- Seals a clear window to the flat side of an aluminium housing, so that dust and coolant stay off a small switch board. The window comes off now and then.
- Origin: window centre; x towards the front, y up.
- Window: 24 × 20 mm, corners R1.5. Its screws stop it exactly 2 mm from the housing.
- Screw shoulders, 3 mm thick, at (−9, −7) and (9, 7).
- Board inside the seal: 14 × 16 mm, centred at (3, 0), corners R2, with the front upper corner cut off by 6.5 mm at 45°.
- At the rear edge a mounting screw's head lies in an open slot, 6 mm high and 6 mm long, centred at y = 1. Nothing may bulge into it.
- −29 to 66 °C.
- 1,000 per year.

The gap is fixed at 2 mm, so the free thickness alone sets the squeeze. Sheet of 2.5 mm gives 20 percent, enough to take up small unevenness without bowing the window. I choose soft nitrile, 40 Shore A, as it stands coolant and oil. A flat shape in this number is cut by laser from sheet, with no tool to pay for.

The outside follows the window. The opening follows the board's outline exactly, so the gasket sits snugly round the board and stays there when the window is off. That leaves a rim 2 mm wide along the top, bottom and front edges. Beside the upper screw and at the notch in the rear edge the band narrows to about 1.5 mm, the narrowest places in the seal.

The screw holes are 3.3 mm and lie outside the sealed opening. The notch in the rear edge is larger than the slot for the mounting screw's head: at 6 × 6 mm, the squeezed rubber would bulge about 0.5 mm into that. So the notch is 8 mm high, centred at y = 1, and 6.5 mm deep. This leaves 1.5 mm of rubber to the board, about as much as beside the upper screw. Squeezed from 2.5 to 2 mm, that strip widens by a quarter, less than 0.4 mm, and stays out of the slot even if it all goes that way.

The model, in CadQuery:

```python
"""Window gasket. It sits snugly round the board, and stays there when the window is off."""

import cadquery as cq

MOUNT_Z = 12
MODULE_L = 35.5
MODULE_Z, MODULE_H = 1, 20  # lower edge, from the same zero as MOUNT_Z, and height of housing and window
SIDE_Z = MODULE_Z + MODULE_H / 2
MOUNT_GRIP, HEAD_ROOM = 29.5, 6
NOTCH_L, NOTCH_H = MODULE_L - MOUNT_GRIP + 0.5, HEAD_ROOM + 2  # larger than the head's slot, as the squeezed rubber bulges
WINDOW_L = 24
WINDOW_R = 1.5
WINDOW_CLEAR = 3.3
WINDOW_HOLES = [(-9, -7), (9, 7)]  # below and above the mounting screw
WINDOW_GASKET_T = 2.5
BOARD_AT = (3, 0)
BOARD_L = 14
BOARD_W = 16
BOARD_CORNER = 6.5
BOARD_R = 2


def board_outline():
    return (
        cq.Sketch()
        .rect(BOARD_L, BOARD_W)
        .vertices(">X and >Y")
        .chamfer(BOARD_CORNER)  # clear of the upper window screw
        .reset()
        .vertices()
        .fillet(BOARD_R)
        .reset()
    )


board = (
    cq.Workplane("XY", origin=(*BOARD_AT, 0))
    .placeSketch(board_outline())
    .extrude(WINDOW_GASKET_T)
)

gasket = (
    cq.Workplane("XY")
    .box(WINDOW_L, MODULE_H, WINDOW_GASKET_T, centered=(True, True, False))
    .edges("|Z")
    .fillet(WINDOW_R)
    .cut(board)
    .pushPoints(WINDOW_HOLES)
    .circle(WINDOW_CLEAR / 2)
    .cutBlind(WINDOW_GASKET_T)
    .pushPoints([(-WINDOW_L / 2, MOUNT_Z - SIDE_Z)])  # the head of the mounting screw passes here
    .rect(2 * NOTCH_L, NOTCH_H)
    .cutBlind(WINDOW_GASKET_T)
)

result = gasket
```
